A planet carrier consists of a flange and a cover, and three of these parts hold the two 22.2 mm apart. Measured from the gear axis, each sits at radius 26 mm, midway between two planets. An M4 screw runs through it from the cover into the flange and clamps it with up to 4 kN.

The planets' tip circles have a radius of 15.2 mm, and their centres lie 24.1 mm from this part's centre. The flange ends at radius 33 mm. Friction at the end faces helps to keep the cover from twisting against the flange. The three lengths must match closely, or the cover tilts. The space is full of gear oil. Annual need: 450.

This is a plain tube in compression, whose length matters most. Free-cutting steel 11SMnPb30 turns quickly and cleanly from bar. Oil protects it, so it needs no coating.

The length is 22.2 mm, with square ends. The bore of 4.5 mm clears the M4 screw. An outside diameter of 9 mm leaves a wall of 2.25 mm and stays 4.4 mm clear of the planets' teeth and 2.5 mm inside the flange's edge.

One end has a 0.3 mm chamfer, so the smaller face is 8.4 mm across, or 39.5 mm². At 4 kN it sees about 101 MPa, far below yield, so the clamp load doesn't settle. With friction of 0.15, each screw holds about 600 N against twist.

The part in OpenSCAD (millimetres):

```openscad
// Carrier spacer.

$fn = 96;

GEAR_W = 20;
SPACER_D = 9;
SPACER_L = GEAR_W + 2.2;
CLEAR = 4.5;
BEVEL = 0.3;

// The half section, as (radius, z), that the spacer is revolved from.
module half_section() {
    polygon([
        [SPACER_D / 2, 0],
        [SPACER_D / 2, SPACER_L - BEVEL],
        [SPACER_D / 2 - BEVEL, SPACER_L],
        [CLEAR / 2, SPACER_L],
        [CLEAR / 2, 0]
    ]);
}

rotate_extrude() half_section();
```
